This piece closes the back of a toy's five-barrel dart drum, whose barrels lie on a radius of 27 mm; depths count from the drum's front. Plungers of 8.6 mm with a 4.95 mm hole move back until their rims reach 42 mm, with springs 5.25 mm inside that bear there too, latches fill 22.7 to 25.7 mm, and a gear case begins at 45 mm; five 2.6 mm screws hold the drum together between the barrels, on a radius of 22 mm; the dart's tail, a tube 6 mm outside and 5 mm inside, runs in a 6.2 mm bore, where no solid rod of 1.5 mm may reach the plunger, and a child may push a dart in with 50 N. At 28.1 mm a notched nylon clutch plate of 17 mm, on a 6.4 mm spindle that ends at 22.6 mm, with keys 8 mm across from 24 mm back, presses with 13 N and must slip near 0.15 N m, while a switch lever that reaches 22.9 mm from the axis, at 40.5 to 43.7 mm, must be worked once per barrel in either direction (100,000 a year).

Moulded ABS lets one piece close, guard, drive and count.

Five cups, 8.8 mm inside, take plungers and springs, with their floors at 42 mm. A 50 N push shears a floor with 50 / (π × 8.8 × 1.5) = 1.2 MPa.

From each floor a pin runs forward to 7 mm. At 4.8 mm it leaves a ring of 0.7 mm in the bore, too narrow for a 1.5 mm rod, yet the dart's tube slides over it. Draft thickens it to 5 mm at its root, still inside the spring. It is hollow from both ends, so its walls are about 1 mm and don't sink. A narrow ring alone isn't enough, for a pin gives way: one of 4.4 mm leaves 0.9 mm, and with the plunger back, 3 × 2300 × 25 × 0.6 / 31³ = 3.5 N sideways bends it by the 0.6 mm that lets the rod past. At 4.8 mm even a pin bent right over to the bore's wall leaves only 6.2 - 4.8 = 1.4 mm. Back to 28 mm, as far as the plunger's hole runs, draft adds only 0.04 mm, so that the hole keeps 4.95 - 4.84 = 0.11 mm of play and the dart's tube 0.16 mm. With so little draft, the steel round the pins must be polished lengthwise.

The cups end at 43.5 mm, clear of the gear case, and their inner sides work the lever. Sloping wings on both sides lift it gently either way.

In the middle, six teeth 0.7 mm high with 25° flanks meet the clutch plate and let it ride up. The slip torque, the pins against a pushed 1.5 mm rod, and the plungers' slide on them need a test. Five 2.9 mm holes between the cups take the drum's screws.

The model, in CadQuery:

```python
"""Back plate."""

import math
import cadquery as cq

DRAFT = 0.6
WALL = 1.5  # wall of gear cases and drum
CLEAR_D = 2.9
BARRELS = 5
BARREL_R = 27
GUARD_D = 4.8  # even bent to the wall of the dart's 6.2 bore, the pin keeps out a rod of 1.5
GUARD_TIP = 7
GUARD_WEB = 18
GUARD_RUN = 28  # the plunger's hole runs on the pin as far back as this, so the pin hardly thickens before it
PLUNGER_Z = 11
PLUNGER_L = 15.5
STROKE = 15.5
BARREL_BORE = 8.9
BARREL_D = 11.3
PLATE_R = 33.3
DRUM_SCREW_R = 22
WING_L, WING_T, WING_ANGLE = 9, 1.1, 3  # ramps on both sides of each spring cup, which lift the counting switch's lever either way
LATCH_Z = 22.7
LATCH_T = 3
LATCH_PLAY = 0.2
DRUM_ROOT_R = 0.3  # about a quarter of the cups' wall
BACK_Z = LATCH_Z + LATCH_T + LATCH_PLAY
BARREL_END = PLUNGER_Z + PLUNGER_L + STROKE
SPINDLE_D = 6.4
SPINDLE_KEYS = (8, 1.8)
SPINDLE_TIP = LATCH_Z - 0.1
JOURNAL_D = 10.4
KEY_TIP = SPINDLE_TIP + 1.4
CLUTCH_IN = 6.2
CLUTCH_R = 8.5
CLUTCH_TEETH = 6
CLUTCH_TOOTH = 0.7
CLUTCH_FLANK = 25
BACK_END, CLUTCH_Z = BACK_Z + WALL, BACK_Z + 2.2  # the back plate is thicker under the clutch


def lean(height, draft=DRAFT):
    return abs(height) * math.tan(math.radians(draft))


def post(d, root, tip):
    """A drafted round boss, pin or cored hole along z: d across at its tip, wider at its root."""
    high = abs(tip - root)
    cone = cq.Solid.makeCone(d / 2 + lean(high), d / 2, high, cq.Vector(0, 0, root), cq.Vector(0, 0, tip - root))
    return cq.Workplane(obj=cone)


def rib(x, y, root, tip):
    """A drafted block along z: x by y at its tip, larger at its root."""
    more = lean(tip - root)

    def side(plane, width, reach):
        points = [(-width / 2 - more, root), (width / 2 + more, root), (width / 2, tip), (-width / 2, tip)]
        return cq.Workplane(plane).polyline(points).close().extrude(reach, both=True)

    return side("XZ", x, y).intersect(side("YZ", y, x))


def turned(points):
    """A solid of revolution about z through (radius, z) corners."""
    return cq.Workplane("XZ").polyline(points).close().revolve(360, (0, 0), (0, 1))


def bore(d, z0, z1, lead=0.3):
    """A plain bore with a lead-in at both ends."""
    return turned([(0, z0), (d / 2 + lead, z0), (d / 2, z0 + lead), (d / 2, z1 - lead), (d / 2 + lead, z1), (0, z1)])


def around(body, radius=BARREL_R, count=BARRELS):
    """Copies of a body in a circle about z."""
    shape = body.val()
    return cq.Workplane("XY").polarArray(radius, 0, 360, count).eachpoint(lambda loc: shape.moved(loc), True)


def clutch_teeth(z, height, start=CLUTCH_IN, reach=CLUTCH_R):
    foot = 0.15 + height / math.tan(math.radians(CLUTCH_FLANK))
    points = [(-foot, z), (foot, z), (0.15, z + height), (-0.15, z + height)]
    ridge = cq.Workplane("YZ").polyline(points).close().extrude(reach - start)
    return around(ridge, start, CLUTCH_TEETH)


def root_edge(edge):
    """Whether an edge lies in an inside corner at the foot of a cup or between a cup and its wing."""
    c = edge.Center()
    r = math.hypot(c.x, c.y)
    on_plate = abs(c.z - BACK_END) < 0.01 and r > 1  # all but the plate's rim
    beside_wing = BACK_END + 1 < c.z < BARREL_END and 22.8 < r < 23.4
    return on_plate or beside_wing


top, guard = BARREL_END + WALL, GUARD_D / 2

cup = post(BARREL_D, BACK_END, top)  # with their wings, also the five lobes that work the counting switch
for way in (1, -1):
    wing = rib(WING_T, WING_L - 0.5, BACK_END, top)
    wing = wing.translate(((WING_T - BARREL_D) / 2 + 0.03, way * (WING_L + 0.5) / 2, 0))
    cup = cup.union(wing.rotate((0, 0, 0), (0, 0, 1), -way * WING_ANGLE))

plate = cq.Workplane("XY", origin=(0, 0, BACK_Z)).circle(PLATE_R).extrude(BACK_END - BACK_Z)
plate = plate.union(around(cup))
plate = plate.edges().filter(root_edge).fillet(DRUM_ROOT_R)

plate = (
    plate
    .union(turned([(0, BACK_END), (CLUTCH_R + 9, BACK_END), (CLUTCH_R + 1.5, CLUTCH_Z), (0, CLUTCH_Z)]))
    .union(post(JOURNAL_D - 0.1, BACK_Z, SPINDLE_TIP + 0.05))
    .union(clutch_teeth(CLUTCH_Z, CLUTCH_TOOTH))
)

guard_pin = turned([
    (0, GUARD_TIP), (guard - 0.4, GUARD_TIP), (guard, GUARD_TIP + 0.8),
    (guard + 0.02, GUARD_RUN), (guard + 0.1, BARREL_END), (0, BARREL_END),
])
plate = (
    plate
    .cut(around(post(BARREL_BORE - 0.1, BACK_Z, BARREL_END)))
    .union(around(guard_pin))
    .cut(around(post(GUARD_D - 2.1, GUARD_TIP, GUARD_WEB)))
    .cut(around(post(GUARD_D - 2.3, top, GUARD_WEB + WALL)))
)

screws = (
    cq.Workplane("XY", origin=(0, 0, BACK_Z))
    .polarArray(DRUM_SCREW_R, 180 / BARRELS, 360, BARRELS)
    .circle(CLEAR_D / 2)
    .extrude(BACK_END - BACK_Z)
)
plate = (
    plate
    .cut(screws)
    .cut(bore(SPINDLE_D + 0.25, SPINDLE_TIP + 0.05, KEY_TIP - 0.15, 0.2))
    .cut(post(SPINDLE_KEYS[0] + 0.25, CLUTCH_Z, KEY_TIP - 0.15))  # runs on the crests of the spindle's keys
)

result = plate
```
